Each upright of a robot's shelf tower has a thin ABS outer skin around aluminium posts, and flat liner sheets facing the food. Your part fills the gap between post and skin at one edge, backs the skin's screws and gives the liners something to screw into.

Datum: the tower's centre line and the posts' feet.

- Post: side face at x 90, inner face at y 192.
- Skin: inner face at x 117.4 where y is 192, leaning inward by 3° as y grows. This holds from z 64 to 705; below and above, the skin flares outward.
- Liners: 2 mm thick, lying against y 192. Screws at x 100, z 57, 235, 288, 473, 521 and 690.
- Skin screws: M3, along x at y 202, z 81, 281, 501 and 701, into nuts in the post.

There is about 20 mm of depth behind y 192, and the post is 745 long. Liners get wiped and leaned on, say 50 N. Yearly need: 400.

The gap keeps one section between the skin's flares, so I saw the part from bevelled strip and drill it. ABS matches the skin, and the two bond well.

The strip is 711 mm long, which covers every screw, and 16 mm thick. It runs from the post's side at x 90 to the skin, 27 mm at its widest, with a 1.5 mm bevel where the post meets the liner face. The outer side has the skin's 3° lean, so the bond has full contact from z 64 to 705, which is 641 mm of the length. Where the skin flares, the strip's ends stand free; the lowest liner screw is only 7 mm past the bond.

Six 2.8 mm holes go right through the thickness for 3.5 × 13 tapping screws. Through a 2 mm liner, each has 11 mm in the plastic.

Four 3.4 mm cross holes let the M3 skin screws pass to the post. They squeeze the solid strip between skin and post, so the thin skin isn't dented. Pins through the same holes line up skin and strip while the bond sets.

The model, in CadQuery:

```python
"""Left rail."""

import math
import cadquery as cq

DRAFT = math.tan(math.radians(3))  # formed covers
PLATE_Z = 88
PLATE_T = 6
PLATE_TOP = PLATE_Z + PLATE_T
PILLAR_L = 191
COLUMN_W = 240
SKIN_WALL = 2.5
SKIN_BACK = 190
LINER_SCREW_X = 100
LINER_ROWS = ((346, 524), (577, 762), (810, 979))
SKIN_SCREW_ZS = (370, 570, 790, 990)
DECK_Z = PLATE_TOP + PILLAR_L
DECK_T = 4
POST_X = 70
POST_Y = 202
POST_W = 40
POST_D = 20
POST_Z = DECK_Z + DECK_T
POST_IN = POST_Y - POST_D / 2
RAIL_L = 711
RAIL_T = 16


def rail_outline():
    """A bevelled strip, bonded in a skin on pins through both their holes; the skin screws draw it against a post"""
    side, far = POST_X + POST_W / 2, POST_IN + RAIL_T
    wall = [(COLUMN_W / 2 - SKIN_WALL - (y - SKIN_BACK) * DRAFT, y) for y in (POST_IN, far)]
    return [(side, far), (side, POST_IN + 1.5), (side + 1.5, POST_IN), *wall]


liner_holes = (
    cq.Workplane("XZ", origin=(0, POST_IN, 0))
    .pushPoints([(LINER_SCREW_X, z - POST_Z) for z in sum(LINER_ROWS, ())])
    .circle(2.8 / 2)
    .extrude(-RAIL_T)
)
skin_holes = (
    cq.Workplane("YZ", origin=(COLUMN_W / 2, 0, 0))
    .pushPoints([(POST_Y, z - POST_Z) for z in SKIN_SCREW_ZS])
    .circle(3.4 / 2)
    .extrude(-40)
)
rail = (
    cq.Workplane("XY")
    .polyline(rail_outline())
    .close()
    .extrude(RAIL_L)
    .cut(liner_holes)
    .cut(skin_holes)
)

result = rail
```
